This piece forms the underside and leading edge of a 1,000 mm wing on a vertical take-off drone. Measure u aft along the flat underside from below the front tilt shaft, and y from the middle.

- Outer line: flat from the rear to u = -26.5, then a nose arc of radius 14 through 135 degrees, 1 mm straight, and radius 76 through 40 degrees. There it meets and joins the upper skin.
- Rear spar: 2 mm thick, centred at u = 186. The flaperon's round nose, radius 12, turns about u = 202, 12 mm above the underside.
- Already in place when it goes on: two drive keels (|y| up to 21.5, u = -8 to 185) and two saddle ribs (3 mm thick, y = ±71.6, u = 46 to 178), all reaching below the wing. Leads hang down between them.
- Two servos, 42 x 32 mm in plan, pass through at u = 103, y = ±270.8. Their covers take M3 screws on a 64 x 62 mm grid.
- 20 a year, outdoors.

The sheet runs round the nose and over the top, so it can't come straight up from below, and slides on from the front. The opening for the drives therefore runs out through the rear edge, just outside the saddle ribs, and the two halves stay joined by the leading edge.

I use 0.5 mm aircraft plywood, laser cut flat with all its openings, then rolled and painted. The 14 mm nose strains the outer fibres by 0.25/13.75 = 1.8%; 1 mm sheet would double that. Dry birch breaks at about 1% along its grain, so 1.8% is too much for a dry sheet. I cut it with the face grain along the span, soak the nose strip in hot water, bend it round a former and let it dry there before painting.

Wrapping one sheet round the nose keeps the joint out of the oncoming air. It ends in a 14 mm lap over the upper skin, which gives the glue its width and leaves only a step that faces aft. At the rear it stops at u = 193, 6 mm behind the spar's face and clear of the flaperon.

The servo bays are 52 x 50 mm with 3 mm corners, which leaves 5 mm at each end of the servo's ears. Four 3.4 mm holes round each bay take the cover's screws.

CAD program (build123d, mm):

```python
"""Lower skin. The underside and the leading edge, which laps over the upper skin."""

import math
from build123d import *

SIDES = (-1, 1)  # left, right
CLEAR_M3 = 3.4
HALF_SPAN = 500
SKIN = 0.5
NOSE_U, SKIN_END_U, LAP = -26.5, 193, 14
NOSE_RUNS = [SKIN_END_U - NOSE_U, (14, 135), 1, (76, 40)]  # flats, and arcs as (radius, degrees)
POD_OPENING = [(-13, 25), (18, 61), (44, 61)]  # u, half width
PLY = 3
SLOT_PLAY = 0.15
ROOT_RIB_Y = 71.6
FLAP_GAP = 0.5
FLAP_Y0, FLAP_Y1 = ROOT_RIB_Y + PLY / 2 + FLAP_GAP, HALF_SPAN - PLY - FLAP_GAP
FLAP_MID_Y = (FLAP_Y0 + FLAP_Y1) / 2
FLAP_SERVO_U = 112
FLAP_ARM_Z = 11.25  # from the ears' underside to the middle of the arm
BAY_AT = (-9, -3)
BAY_L = 52
BAY_W = 50
BAY_RIM = 12


def sin(degrees):
    return math.sin(math.radians(degrees))


def cos(degrees):
    return math.cos(math.radians(degrees))


def polar(radius, degrees, centre=(0, 0)):
    return (centre[0] + radius * cos(degrees), centre[1] + radius * sin(degrees))


def trace(start, heading, runs, inset=0):
    """Follows flats and clockwise arcs; gives the edges that lie inset to their right, and the end's place and heading."""
    edges, at = [], start
    for run in runs:
        if isinstance(run, tuple):
            radius, turn = run
            centre = polar(radius, heading - 90, at)
            edges.append(Edge.make_three_point_arc(*(polar(radius - inset, heading + 90 - turn * part, centre) for part in (0, 0.5, 1))))
            heading -= turn
            at = polar(radius, heading + 90, centre)
        else:
            end = polar(run, heading, at)
            edges.append(Edge.make_line(polar(inset, heading - 90, at), polar(inset, heading - 90, end)))
            at = end
    return edges, at, heading


def closed(*runs):
    """A face from runs of edges and single points, joined in turn by straight lines."""
    ends = [(Vector(run), Vector(run)) if isinstance(run, tuple) else (run[0] @ 0, run[-1] @ 1) for run in runs]
    links = [Edge.make_line(a[1], b[0]) for a, b in zip(ends, ends[1:] + ends[:1])]
    face = Face(Wire([*links, *(edge for run in runs if not isinstance(run, tuple) for edge in run)]))
    return face if face.normal_at().Z > 0 else -face


def band(start, heading, runs, outer, inner):
    """The section of a skin between two insets of a traced line."""
    return closed(trace(start, heading, runs, outer)[0], [edge.reversed() for edge in trace(start, heading, runs, inner)[0][::-1]])


def in_bay(side, x, y, v=0):
    """A point beside a flaperon servo's axis, in the wing's frame."""
    return Pos(FLAP_SERVO_U + x, side * (FLAP_MID_Y - FLAP_ARM_Z + y), v)


COVER_SCREWS = [(BAY_AT[0] + a * (BAY_L + BAY_RIM) / 2, BAY_AT[1] + b * (BAY_W + BAY_RIM) / 2) for a in SIDES for b in SIDES]


def pod_opening():
    """The notch in the underside for the tilt drives and the saddle, as (u, y) corners."""
    saddle = ROOT_RIB_Y + (PLY + SLOT_PLAY) / 2
    half = [*POD_OPENING, (POD_OPENING[-1][0], saddle), (SKIN_END_U + 1, saddle)]
    return half + [(u, -y) for u, y in half[::-1]]


def lower_skin_openings():
    with BuildSketch() as openings:
        add(closed(*pod_opening()))
        with Locations([in_bay(side, *BAY_AT) for side in SIDES]):
            RectangleRounded(BAY_L, BAY_W, 3)
        with Locations([in_bay(side, *screw) for side in SIDES for screw in COVER_SCREWS]):
            Circle(CLEAR_M3 / 2)
    return openings.sketch


with BuildPart() as skin:
    extrude(Plane.XZ * band((SKIN_END_U, 0), 180, [*NOSE_RUNS, LAP], 0, SKIN), HALF_SPAN, both=True)
    extrude(lower_skin_openings(), 2 * SKIN, both=True, mode=Mode.SUBTRACT)

result = skin.part
```
